A plastic disinfectant tank stands on the sheet-metal floor of a mist unit. Four screw heads stick up from that floor, and the tank must not rest on them.

What the layer between has to suit:

- floor: flat over 202 × 154 mm, with a bend beyond each long side
- screws: M6 button heads, 10.5 mm across and 3.3 mm high, at ±88 mm along and ±60 mm across from the centre
- tank: 202 × 158 mm with its lower edges rounded to 15 mm; about 6 kg full
- vibration from driving, and drips of disinfectant
- it must stay in place when the tank is lifted out

One per machine, 300 a year.

The full tank presses lightly: 60 N over its flat underside of about 22,000 mm² is 3 kPa, which hardly compresses a closed-cell foam. So 5 mm stays close to 5 mm and keeps the tank about 1.7 mm above the screw heads.

The mat is 198 × 148 mm with 6 mm corners. That stays on the flat of the floor, short of the bends, and reaches past the tank's flat underside on every side. Four 12 mm holes clear the heads by 0.75 mm all round and leave at least 5 mm of foam to the edge.

Closed cells do not soak up drips. An adhesive back keeps the mat on the floor when the tank comes out. Outline and holes are cut in one stroke on a steel-rule die, the cheapest kind of tool for soft sheet. The pattern is symmetrical both ways, so it cannot be laid wrongly.

The part in CadQuery (millimetres):

```python
"""Store mat. Lifts the tank over the four screw heads on the floor"""

import cadquery as cq

MAT_T = 5
HOUSING_X = 103
HOUSING_Y = 81
FOOT_X = 88
FOOT_Y = 60
STORE_X = HOUSING_X - 2
STORE_Y = HOUSING_Y - 2

result = (
    cq.Workplane("XY")
    .box(2 * STORE_X - 4, 2 * STORE_Y - 10, MAT_T, centered=(True, True, False))
    .edges("|Z")
    .fillet(6)
    .faces(">Z")
    .workplane(origin=(0, 0, MAT_T))
    .rarray(2 * FOOT_X, 2 * FOOT_Y, 2, 2)
    .hole(12)
)
```
